The hand control of our hoist hangs on a steel strain wire, 1.5 mm thick, so that its electric cable is never pulled. We need the anchor for that wire on the hoist: one each, 5,000 a year.

It goes under an existing M5 screw at an upper corner of the motor cover's flange. The screw has a 10 mm plain washer, which must lie flat on the anchor. The wire is threaded through the anchor by hand, looped back and closed with a ferrule; it must pass freely between the anchor and the painted flange.

Control and cable weigh less than 1 kg, but people tug at them. Allow for 100 N in any direction, including straight off the flange. The anchor sits outdoors in rain and must not cut the wire's path short by lying against the cover.

This is a strip of mild steel, 2 mm thick and 11 mm wide, with a round eye at each end. It is laser-cut and bent once, which needs no die of its own at 5,000 a year, and zinc-plated against rain.

One end lies flat under the screw, with a 5.5 mm hole; the strip is just wider than the 10 mm washer. The bend begins 6.5 mm from the screw's axis, 1.5 mm beyond the washer's edge, so the washer sits flat.

The other end rises at 35 degrees and has a 4 mm hole for the wire. If the tag were flat, the flange would close that hole from below. Bent up, the hole's lower edge stands about 3.3 mm off the flange, and the 1.5 mm wire passes under it easily.

The worst pull is off the flange and leans about 29 degrees back over the screw. The wire's loop then holds the rim between the hole and the tag's end, with half the pull on either side, so the pull acts at the rim's middle. It bends the strip at the washer's edge, with a lever of about 13.3 mm: 100 x 13.3 / (11 x 2² / 6) = 181 N/mm², below the steel's yield of 235.

CAD program (OpenSCAD, mm):

```openscad
// Wire tag. Lies under a cover screw, and holds the strain wire clear of the flange.

$fn = 96;

TAG_W = 11;
TAG_T = 2;
TAG_LEG = 6.5;
TAG_BEND = 35;
TAG_HOLE = 4;
CLEARANCE_5 = 5.5;
eps = 0.01;

// Either end of the tag, from its bend along x.
module tag_leg(hole) {
    linear_extrude(TAG_T)
        difference() {
            union() {
                // runs eps into the bend
                translate([-eps, -TAG_W / 2])
                    square([TAG_LEG + eps, TAG_W]);
                translate([TAG_LEG, 0])
                    circle(d = TAG_W);
            }
            translate([TAG_LEG, 0])
                circle(d = hole);
        }
}

// The bend, about its axis along y.
module tag_bend() {
    rotate([90, 0, 0])
        rotate(-90)
            rotate_extrude(angle = TAG_BEND)
                translate([TAG_T, -TAG_W / 2])
                    square([TAG_T, TAG_W]);
}

// Puts its children on the underside of the tag's raised leg, at its bend.
module tag_eye() {
    translate([TAG_LEG, 0, 2 * TAG_T])
        rotate([0, -TAG_BEND, 0])
            translate([0, 0, -2 * TAG_T])
                children();
}

union() {
    translate([TAG_LEG, 0, 0])
        rotate(180)
            tag_leg(CLEARANCE_5);
    translate([TAG_LEG, 0, 2 * TAG_T])
        tag_bend();
    tag_eye()
        tag_leg(TAG_HOLE);
}
```
